- Keeps two rows of balls in a carriage when it is off its rail.
- Datum: x from rail centre, y from carriage middle, z from 7 mm above the rail's foot.
- Balls: 4.763 mm, centres at x ±13.2, z 18.7. The carriage's own lip, the other side of each opening, is at x ±13.8, z 16.3.
- Carriage: flat ceiling at z 21.7, 70.4 mm long, between plastic end caps. M2.5 threads at x 0, y ±22; button heads 1.4 mm high.
- Rail: top at z 19, its edges at x ±10.1. It must never be touched.
- Load: about 6 g of balls per row, plus knocks in handling. No working load.
- Oil and grease, up to 70 °C.
- 50,000 a year.

Only 2.7 mm separates ceiling and rail, and the screw heads need 1.4 mm of it. A flat strip of 0.7 mm steel leaves 0.6 mm under the heads. It is stamped from DC01 and phosphated. It needs no hardening, as the balls touch it only off the rail, under their own few grams.

Both sides bend down by 15° and point at the ball centres. Each edge stops 0.25 mm from its balls, so it does not rub in normal running. The opening left to the carriage's lip is 4.41 mm, 0.35 mm less than a ball. The wings stay over 0.5 mm from the rail.

The strip is 70 mm long, so it ends just short of both caps. Its 2.7 mm holes let it be centred between the rows before the screws are tightened.

The model, in CadQuery:

```python
"""Upper retainer."""

from math import cos, radians, sin, tan
import cadquery as cq

RIDGE_Z = 14.5
CEILING_Z = 21.7
BALL_D = 4.763
ROW_X, ROW_RISE = 13.2, 4.2
STRIP_T, STRIP_L, BEND_R, LEAN, PUNCH_R = 0.7, 70, 0.8, 15, 0.5
UPPER_Z = CEILING_Z - STRIP_T
STRIP_SCREW_CLEAR = 2.7
STRIP_SCREW_Y = 22
UPPER_SCREWS = [(0, end * STRIP_SCREW_Y) for end in (1, -1)]
KEEP_R = BALL_D / 2 + 0.25  # to a retainer's edge, which leaves an opening 0.35 under the ball's size
KEEP_X = ROW_X - KEEP_R * cos(radians(LEAN))
KEEP_RISE = ROW_RISE + KEEP_R * sin(radians(LEAN))
UPPER_BEND_X = KEEP_X - (UPPER_Z - RIDGE_Z - KEEP_RISE) / tan(radians(LEAN))


def mirrored(half):
    return half + [(-x, z) for x, z in reversed(half)]


def bent_line(height):
    """The strip's line at a height above its underside: an end, then the start, middle and end of a bend."""
    x = UPPER_BEND_X - BEND_R * tan(radians(LEAN / 2))
    z = UPPER_Z - BEND_R
    r = BEND_R + height
    end = (KEEP_X + height * sin(radians(LEAN)), RIDGE_Z + KEEP_RISE + height * cos(radians(LEAN)))
    bend = [(x + r * sin(radians(a)), z + r * cos(radians(a))) for a in (LEAN, LEAN / 2, 0)]
    return mirrored([end] + bend)


underside = bent_line(0)
topside = bent_line(STRIP_T)[::-1]

# A bent strip along y
bent = (
    cq.Workplane("XZ", origin=(0, STRIP_L / 2, 0))
    .moveTo(*underside[0])
    .lineTo(*underside[1])
    .threePointArc(underside[2], underside[3])
    .lineTo(*underside[4])
    .threePointArc(underside[5], underside[6])
    .lineTo(*underside[7])
    .lineTo(*topside[0])
    .lineTo(*topside[1])
    .threePointArc(topside[2], topside[3])
    .lineTo(*topside[4])
    .threePointArc(topside[5], topside[6])
    .lineTo(*topside[7])
    .close()
    .extrude(STRIP_L)
)
bent = bent.edges().filter(lambda edge: abs(edge.Length() - STRIP_T) < 0.001).fillet(PUNCH_R)

result = (
    bent.faces(">Z")
    .workplane(origin=(0, 0, CEILING_Z))
    .pushPoints(UPPER_SCREWS)
    .hole(STRIP_SCREW_CLEAR)
)
```
